At the undriven end of a carpet brush, a 608 bearing (8 x 22 x 7) needs a holder that slides into the frame from below, comes off the bearing by hand, and takes up differences in the brush's length. Measure inward from the inner face of the frame's 2 mm end wall. The bearing lies from 2 to 9, and a 15 N wave spring of 21.5 mm diameter has 1.5 mm of room on its outer side. The wall has a slot 27.2 mm wide, open below, with its round top on the brush's axis; a sole plate closes it 23 mm under that axis. The brush's tube, 31 mm in bore, ends at 5 and turns at 1,500 rpm. Expect up to 30 N across the axis, and plenty of hair. We need 1,000 a year.

Acetal slides well on metal and needs no grease that would catch dust, so the cap is moulded in it, and only the bearing's seat is bored afterwards. At 22.06 mm that seat lets the outer ring slide, and the wave spring behind it takes up the length.

The body is 27 mm wide, 0.1 mm clear of the slot on each side. Its foot reaches down to the sole plate, so the cap cannot drop or turn. A flange 33 mm wide bears on the wall's inner face and takes the spring's push. Chamfers on it help the cap into place.

A round nose, 27.8 mm across at its root, reaches 4.5 mm into the turning tube with about 1.6 mm of clearance. A hair has to pass that narrow, doubled-back gap to reach the bearing.

The end wall is 3 mm thick. The foot is hollowed from the brush's side to keep the walls even.

The part in CadQuery (millimetres):

```python
"""Idle cap.

The origin lies on the brush's axis, 4 mm inward from the inner face of the frame's end wall; z points outward through that wall, and y up.
"""

import cadquery as cq

THIN = 2.5  # walls of the hollowed foot
SHEET = 2
FRAME_X = 190
SOLE_Z = (4, 7)
BRUSH_D = 60
BRUSH_Z = BRUSH_D / 2
CORE_BORE = 31
BRUSH_BEARING, BRUSH_BEARING_X, CAP_W = (8, 22, 7), 184, 27  # 608
IDLE_BEARING_X, WAVE_SPRING = 179, (21.5, 17, 1.5)  # the idle bearing floats in the tube's mouth on a spring: outer, bore, room


def turned(profile):
    """A body of revolution about z through (diameter, z) corners."""
    points = [(d / 2, z) for d, z in profile]
    return cq.Workplane("XZ").polyline(points).close().revolve(360, (0, 0), (0, 1))


CAP_FLANGE_L = FRAME_X - SHEET - 0.1 - BRUSH_BEARING_X
IDLE_SEAT_D = BRUSH_BEARING[1] + 0.06
IDLE_NOSE = (CORE_BORE - 3, IDLE_BEARING_X - BRUSH_BEARING_X - 0.5)  # diameter, z of its face
IDLE_FLOOR = IDLE_BEARING_X + BRUSH_BEARING[2] + WAVE_SPRING[2] - BRUSH_BEARING_X


def brush_cap(length):
    """Rides in the frame's slot and stands on the sole plate; its flange has a lead-in."""
    foot = BRUSH_Z - SOLE_Z[1]

    def arch(width, height):
        return (
            cq.Workplane("XY")
            .moveTo(-width / 2, -foot)
            .lineTo(width / 2, -foot)
            .lineTo(width / 2, 0)
            .threePointArc((0, width / 2), (-width / 2, 0))
            .close()
            .extrude(height, taper=0.6)
        )

    flange = arch(CAP_W + 6, CAP_FLANGE_L).faces(">Z").edges("not <Y").chamfer(1)

    # the hollow of the foot stays clear of the round body
    x, r = CAP_W / 2 - THIN, CAP_W / 2 + 0.5
    y = -((r**2 - x**2) ** 0.5)
    hollow = (
        cq.Workplane("XY")
        .moveTo(-x, THIN - foot)
        .lineTo(x, THIN - foot)
        .lineTo(x, y)
        .threePointArc((0, -r), (-x, y))
        .close()
        .extrude(length - THIN, taper=0.6)
    )
    return flange.union(arch(CAP_W, length)).cut(hollow)


def make_idle_cap():
    """Pulls off its bearing by hand; it gives on its spring, which takes up the brush's length."""
    d, face = IDLE_NOSE
    nose = turned([(0, face), (d - 0.4, face), (d - 0.2, 0), (0, 0)])
    seat = turned([(0, face), (IDLE_SEAT_D + 1, face), (IDLE_SEAT_D, face + 0.5), (IDLE_SEAT_D, IDLE_FLOOR), (0, IDLE_FLOOR)])
    return brush_cap(IDLE_FLOOR + 3).union(nose).cut(seat)


result = make_idle_cap()
```
